- Lower layer of a wipeable control panel, between a 1 mm steel cover and a clear top foil.
- Datum: middle of the panel's lower edge, x across, y up the slope. The flat runs from y 1.5 to 43.5 and x ±150 mm.
- Ten key holes, 11 mm: (-40.5, 14.5), (-22.5, 14.5), (-22.5, 29.5), (7.5, 29.5), (7.5, 14.5), (37, 13), (49.5, 13), (62, 13), (74.5, 13), (98, 13).
- Lamp holes, 3.3 mm: (-67.5, 14.5), (89, 24.3), (89, 31.6).
- A display pane, 51.6 x 14.6 mm, lies in a cover opening at (55.75, 27.3) and needs holding from the front.
- Fastener heads to hide: (-94, 22), (-38, 28), (23, 12.3), (86.2, 12.3), (103, 29).
- Key tops stand 0.3 mm above the cover; the foil must flex over them.
- 150 a year.

This layer has to join cover, foil and pane without screws, so it is polyester film with adhesive on both faces. It is laser-cut, which needs no die for 150 a year.

The film is 0.3 mm thick. That brings its surface level with the key tops, so the foil lies flat over both. The film is cut away at 11 mm over each key, where the foil must stay free to flex, and at 3.3 mm over the lamps.

The window is 50 x 13 mm, smaller than the pane, and leaves a 0.8 mm sticky border all round to hold it. The narrowest bridge between keys is 12.5 - 11 = 1.5 mm.

The outline is 211 x 32 mm, centred at (6, 21.7). It covers all five fastener heads and stays on the flat. Corners of 3 mm radius resist peeling.

The part in OpenSCAD (millimetres):

```openscad
// Overlay. The panel's lower layer, self-adhesive on both faces, cut out where the top foil must flex or be seen through.

$fn = 96;

OVERLAY = [211, 32];
OVERLAY_AT = [6, 21.7];
OVERLAY_R = 3;
OVERLAY_T = 0.3;
KEY_ROW = 13;
KEY_HOLE = 11;
DIGIT_KEYS = [for (k = [0:3]) [37 + 12.5 * k, KEY_ROW]];
KEYS = [[-40.5, 14.5], [-22.5, 14.5], [-22.5, 29.5], [7.5, 29.5], [7.5, 14.5], each DIGIT_KEYS, [98, KEY_ROW]];
RUN_LAMP = [-67.5, 14.5];
MODE_LAMPS = [[89, 24.3], [89, 31.6]];
LAMP_HOLE = 3.3;
WINDOW = [50, 13];
WINDOW_R = 0.5;
WINDOW_AT = [(DIGIT_KEYS[0][0] + DIGIT_KEYS[3][0]) / 2, 27.3];

module rounded_rectangle(size, r) {
    offset(r = r)
        square([size[0] - 2 * r, size[1] - 2 * r], center = true);
}

module panel_holes() {
    for (at = KEYS)
        translate(at) circle(d = KEY_HOLE);
    for (at = [RUN_LAMP, each MODE_LAMPS])
        translate(at) circle(d = LAMP_HOLE);
}

linear_extrude(height = OVERLAY_T)
    difference() {
        translate(OVERLAY_AT) rounded_rectangle(OVERLAY, OVERLAY_R);
        panel_holes();
        translate(WINDOW_AT) rounded_rectangle(WINDOW, WINDOW_R);
    }
```
